- Closes the rear of an air cylinder for good; it need never come out.
- The barrel is hard-anodised aluminium. Measured inward from its rear face: a 22 mm bore ends on a step at 2.5 mm, where the 20 mm cylinder bore begins. A groove 22.8 mm across runs from 1.0 to 1.7 mm.
- A rubber ring on the piston, 11 mm inside and 17 mm outside, must land on a flat face at 3.5 mm. It strikes with up to 1,150 N.
- Airtight at 10 bar, proof 15 bar.
- Nothing may stand out of the rear face. An air passage opens into the bore from 3.75 mm inward and must stay free.
- Cost matters more than service. 4,000 a year.

With no need to open it, the cover can be one turned disc without clip or O-ring. It drops onto the step with sealant, and a ring punch spreads its rim into the groove. 6061 in the soft T4 state flows for this. The disc stays bare, since coining would craze an anodised skin.

It goes in at 21.92 mm, leaving 0.08 mm for sealant. The rim is 1.5 mm thick, so the step sets its depth. The punch leaves a dent 20 mm across and 0.3 mm deep where it forms the lip, and another at 12 mm where it holds the disc down.

The lip is 0.7 mm thick: 1,150 N / (π x 22 x 0.7 mm²) = 24 MPa in shear. Inside, a boss 18.5 mm across brings the thickness to 2.5 mm and gives the whole 17 mm rubber ring a flat landing.

The part in FreeCAD (millimetres):

```python
"""Back cover. As coined: the lip fills the body's groove and holds the rim down on its step.

z = 0 is the outer face, 1 mm inward from the barrel's rear face; +Z points into the bore.
"""

import math

import FreeCAD as App
import Part
from FreeCAD import Vector

EDGE = 0.3  # chamfer on edges and mouths
CONE = 30  # half angle of the boss's flank
CONE_SLOPE = math.tan(math.radians(CONE))
BACK_SEAT_D, BACK_RIM = 22, 1.5
BACK_D = BACK_SEAT_D - 0.08  # slips in, with room for the sealant
LIP_D, LIP_T = 22.8, 0.7  # the groove, and the lip that fills it
BACK_T = 2.5  # at the boss that the rear bumper strikes
BACK_BOSS_D = 18.5
HOLD_DENT = (12, 1.4, 0.4)  # diameter, width and depth: the punch's inner ring holds the disc down
STAKE_DENT = (20, 1.8, 0.3)  # its outer ring spreads the lip


def turned(*outline):
    """A solid revolved about Z, from (diameter, z) corners."""
    points = [Vector(d / 2, 0, z) for d, z in outline]
    section = Part.Face(Part.makePolygon(points + points[:1]))
    return section.revolve(Vector(0, 0, 0), Vector(0, 0, 1), 360)


def arc_radius(width, depth):
    """The radius of a round groove of that width and depth."""
    return (width**2 / 4 + depth**2) / (2 * depth)


def back_cover_inside():
    """Corners of the back cover from the middle of its boss out to the edge of its rim."""
    foot = BACK_BOSS_D + 2 * (BACK_T - BACK_RIM) * CONE_SLOPE
    return [(0, BACK_T), (BACK_BOSS_D, BACK_T), (foot, BACK_RIM), (BACK_D - 2 * EDGE, BACK_RIM), (BACK_D, BACK_RIM - EDGE)]


cover = turned(*back_cover_inside(), (BACK_D, LIP_T), (LIP_D, LIP_T), (LIP_D, 0), (0, 0))
for diameter, width, depth in (HOLD_DENT, STAKE_DENT):
    radius = arc_radius(width, depth)
    cover = cover.cut(Part.makeTorus(diameter / 2, radius, Vector(0, 0, depth - radius)))

result = cover
Part.show(result)
```
